In a crawler's track tensioner, a grease cylinder pushes a preloaded spring forward. The part between them is yours. 120 a year, running in silty water.

Datum is the spring's rear end face; distances run rearward.

- Spring: 65 mm outside, 39 inside; 6.8 kN as fitted, 8.4 kN at full recoil.
- A 20 mm rod comes through the spring and ends at 44 mm. Two M20 nuts on it, 30 mm across flats and 28 mm high together, must hold the spring compressed against your part before assembly. In a knock the rod moves 12 mm rearward, nuts and all.
- The cylinder's piston has a 43.8 mm nose whose face is at 56 mm and stops the rod. Its 54 mm shoulder, at 70 mm, pushes your part.
- A fixed 8 mm plate, front face at 32 mm, guides the part; its hole is cut to suit. The part slides 20 mm each way.

Room across is 72 mm.

The part must pass thrust from spring to piston, and leave room inside for nuts that move. That makes it a cup, turned and bored from stainless bar so that it won't rust fast in its guide.

A 65 mm flange, 6 mm thick, takes the whole end of the spring. Behind it the body is 54 mm outside and 44 mm inside. The nuts are 34.6 mm over their corners and run free, and the piston's nose enters. The wall's 770 mm² carries 8.4 kN at 11 MPa.

The nuts pull on a 12 mm floor with a 20.5 mm hole for the rod. Behind the floor the bore is 58 mm deep, and the whole cup is 70 mm long, to meet the piston's shoulder.

The flange's back is 26 mm ahead of the guide plate, so 6 mm remain when the cup is fully back. Fully forward, its body still fills the plate.

CAD program (CadQuery, mm):

```python
"""Spring cup."""

import cadquery as cq

GUIDE_D = 20.5
SPRING_D = 65
CUP_D = 54
CUP_BORE = 44
CUP_L = 70
CUP_FLOOR = 12
CUP_FLANGE = 6
EDGE = 1


def make_spring_cup():
    """The grease cylinder moves it, and with it the caged spring and the idler; the push rod recoils into it"""
    cup = (
        cq.Workplane("XY")
        .circle(SPRING_D / 2)
        .extrude(CUP_FLANGE)
        .faces(">Z")
        .workplane()
        .circle(CUP_D / 2)
        .extrude(CUP_L - CUP_FLANGE)
        .faces(">Z")
        .workplane()
        .cboreHole(GUIDE_D, CUP_BORE, CUP_L - CUP_FLOOR)
    )
    # both rims of the flange, both ends of the guide hole, and the mouth of the cup
    cup = cup.edges(cq.selectors.RadiusNthSelector(-1)).chamfer(EDGE)
    cup = cup.edges(cq.selectors.RadiusNthSelector(0)).chamfer(EDGE)
    return cup.faces(">Z").edges().chamfer(EDGE)


result = make_spring_cup()
```
